This is the last gear of a side brush drive in a floor robot, together with the shaft that carries the brush. All heights are from the floor, in mm.
- Driving pinion: acetal, 12 teeth, module 0.5, shift +0.3, axis 13.5 away. Reduction 3.5:1; its teeth are free from 23.8 to 27.3. Above them its own wheel, 21.7 across, turns over this gear up to 30.2 and passes 2.7 from this gear's axis.
- Lower bearing: an acetal bore of 8.2, from 18 to 23.7.
- Upper bearing: an acetal bore of 4.05, from 34 to 35.8.
- Brush hub: a square socket of 5.5, from 15.5 down to 10.8, held on by a 2.2 screw from below. The user changes it.
- 170 rpm in use; 0.2 N m when the brush snags, with 2.5 N sideways at the bristles.
- Hair, grit and wet floors below.
- 50,000 needed each year.

A ratio of 3.5 to a 12-tooth pinion calls for 42 teeth of module 0.5, with a shift of −0.3 to suit the pinion. Gear and shaft are one injection moulding in PA6, so no joint has to carry the snag torque. PA6 also runs well against the acetal of both the pinion and the bearings.

At 0.2 N m the teeth carry 0.2 / 0.0105 = 19 N on a 3 mm face. That is 19 / (3 × 0.5 × 0.38) = 33 MPa, acceptable for a rare snag.

Below the gear, a journal of 8 runs in the lower bore and ends in a shoulder at 16. A thin journal of 4 reaches up to 35.4 into the other bearing. The wide spacing of the two keeps the shaft upright against the bristles' side force.

The end is a square of 5.4. In torsion it sees about 6 MPa, and the screw carries no torque. A 1.8 hole runs up its middle for the screw's thread.

The model, in CadQuery:

```python
"""Brush output gear."""

import math
import cadquery as cq

SMALL_PILOT = 1.8
SHIFT = 0.3
BACKLASH = 0.15
HUB_Z = (7.6, 10.8, 16)
BRUSH_STAGES = [(0.5, 12, 42)] * 3
BRUSH_CASE_Z = 22
BRUSH_LID_Z = 34
BRUSH_SQUARE = 5.4


def teeth(workplane, module, count, shift, gap=False):
    """An involute gear of 20 degrees: a tooth points to +x, or else a gap to -x."""
    pressure, pitch = math.radians(20), module * count / 2
    base, root, tip = pitch * math.cos(pressure), pitch + (shift - 1.25) * module, pitch + (shift + 0.95) * module
    involute = lambda a: math.tan(a) - a
    half = lambda r: (math.pi / 2 + 2 * shift * math.tan(pressure) - BACKLASH / 2) / count + involute(pressure) - involute(math.acos(min(base / r, 1)))
    flank = max((2 * root + 3 * tip) / 5, base)
    first = math.pi + math.pi / count if gap else 0

    def on(k, r, s):
        angle = first + 2 * math.pi * k / count + s * half(r)
        return r * math.cos(angle), r * math.sin(angle)

    profile = workplane.moveTo(*on(0, root, -1))
    for k in range(count):
        profile = (
            profile.threePointArc(on(k, flank, -1), on(k, tip, -1))
            .lineTo(*on(k, tip, 1))
            .threePointArc(on(k, flank, 1), on(k, root, 1))
        )
        if k < count - 1:
            profile = profile.lineTo(*on(k + 1, root, -1))
    return profile.close()


BRUSH_GEAR_Z = BRUSH_CASE_Z + 1.8

module, _, count = BRUSH_STAGES[0]
gear = teeth(cq.Workplane("XY", origin=(0, 0, BRUSH_GEAR_Z)), module, count, -SHIFT, True).extrude(3)
hub = cq.Workplane("XY", origin=(0, 0, BRUSH_GEAR_Z)).circle(8 / 2).extrude(HUB_Z[2] - BRUSH_GEAR_Z, taper=0.5)
square = (
    cq.Workplane("XY", origin=(0, 0, HUB_Z[2]))
    .polygon(4, BRUSH_SQUARE / math.cos(math.pi / 4))
    .extrude(HUB_Z[1] - HUB_Z[2], taper=0.5)
)
shaft = (
    cq.Workplane("XY", origin=(0, 0, BRUSH_GEAR_Z + 3))
    .circle(4 / 2)
    .extrude(BRUSH_LID_Z + 1.4 - (BRUSH_GEAR_Z + 3), taper=0.5)
)
pilot = (
    cq.Workplane("XY", origin=(0, 0, HUB_Z[1]))
    .circle(SMALL_PILOT / 2)
    .extrude(BRUSH_GEAR_Z - HUB_Z[1], taper=0.5)
)

result = gear.union(hub).union(square).union(shaft).cut(pilot)
```
